The satellite receiver also holds the drone's compass, so its heading must not shift once set. It weighs 42 g and sits on a 4 mm aluminium rod, with its underside 147 mm above the deck. We need a foot that ties this rod to the deck.

The rod's lower end is 30 mm above the deck. It has a flat, 1.6 mm from its axis and 6.5 mm long, centred 6 mm above that end. Some 80 to 95 mm must lie between the foot and the receiver's underside, so that the rod rings near 40 Hz, under the rotors' 53 to 67 Hz. The foot itself should add no spring.

The deck is 1.9 mm sheet, open to a tool from below, and can have a hole of any shape. Landing shock of 3 g puts barely 1.2 N on the receiver. One foot a drone, 100 a year, outdoors.

Stiffness and heading matter here; the load is tiny. I turn the foot from 6061-T6 bar, 60 mm high, which leaves 87 mm up to the receiver. It is 14 mm thick for the first 12 mm and tapers to 9 mm at the top, so it is far stiffer than the 4 mm rod.

The rod enters a 4.1 mm bore, 30 mm deep. An M3 set screw, 36 mm above the deck, presses on the rod's flat and fixes its angle. The wall there is about 3.7 mm thick, enough for the thread.

Below the deck, an M10 x 1 stud 8 mm long takes a nut. A flat milled 3.2 mm from the stud's axis fits a D-shaped hole, so the foot can't turn when the nut is tightened or the receiver is knocked. A 1.5 mm relief under the shoulder lets the foot sit flat.

CAD program (OpenSCAD, mm):

```openscad
// Mast foot.

$fn = 96;

eps = 0.01;

LEAD = 0.5;
MAST_D = 4;
MAST_PLAY = 0.1;
MAST_SUNK = 30;
MAST_KEY = 6;
FOOT_D = 14;
FOOT_BASE = 12;
FOOT_TIP = 9;
FOOT_H = 60;
FOOT_THREAD = 10;
FOOT_STUD = 8;
FOOT_FLAT = 3.2;

module drilled(d, depth) {
    translate([0, 0, -depth])
        cylinder(d = d, h = depth + eps);
}

module bored(d, depth) {
    drilled(d, depth);
    translate([0, 0, -2 * LEAD])
        cylinder(r1 = d / 2 - LEAD, r2 = d / 2 + LEAD + eps, h = 2 * LEAD + eps);
}

module stud() {
    difference() {
        rotate_extrude()
            polygon([
                [0, -FOOT_STUD],
                [FOOT_THREAD / 2 - 0.8, -FOOT_STUD],
                [FOOT_THREAD / 2, 0.8 - FOOT_STUD],
                // the thread's relief
                [FOOT_THREAD / 2, -1.5],
                [FOOT_THREAD / 2 - 0.75, -1.5],
                [FOOT_THREAD / 2 - 0.75, eps],
                [0, eps]
            ]);
        translate([FOOT_FLAT, -FOOT_D / 2, -FOOT_STUD - eps])
            cube([FOOT_D, FOOT_D, FOOT_STUD + 3 * eps]);
    }
}

module body() {
    difference() {
        rotate_extrude()
            polygon([
                [0, 0],
                [FOOT_D / 2, 0],
                [FOOT_D / 2, FOOT_BASE],
                [FOOT_TIP / 2, FOOT_H],
                [0, FOOT_H]
            ]);
        translate([0, 0, FOOT_H])
            bored(MAST_D + MAST_PLAY, MAST_SUNK);
        translate([FOOT_D / 2, 0, FOOT_H - MAST_SUNK + MAST_KEY])
            rotate([0, 90, 0])
                drilled(3, FOOT_D / 2);
    }
}

module foot() {
    union() {
        stud();
        body();
    }
}

foot();
```
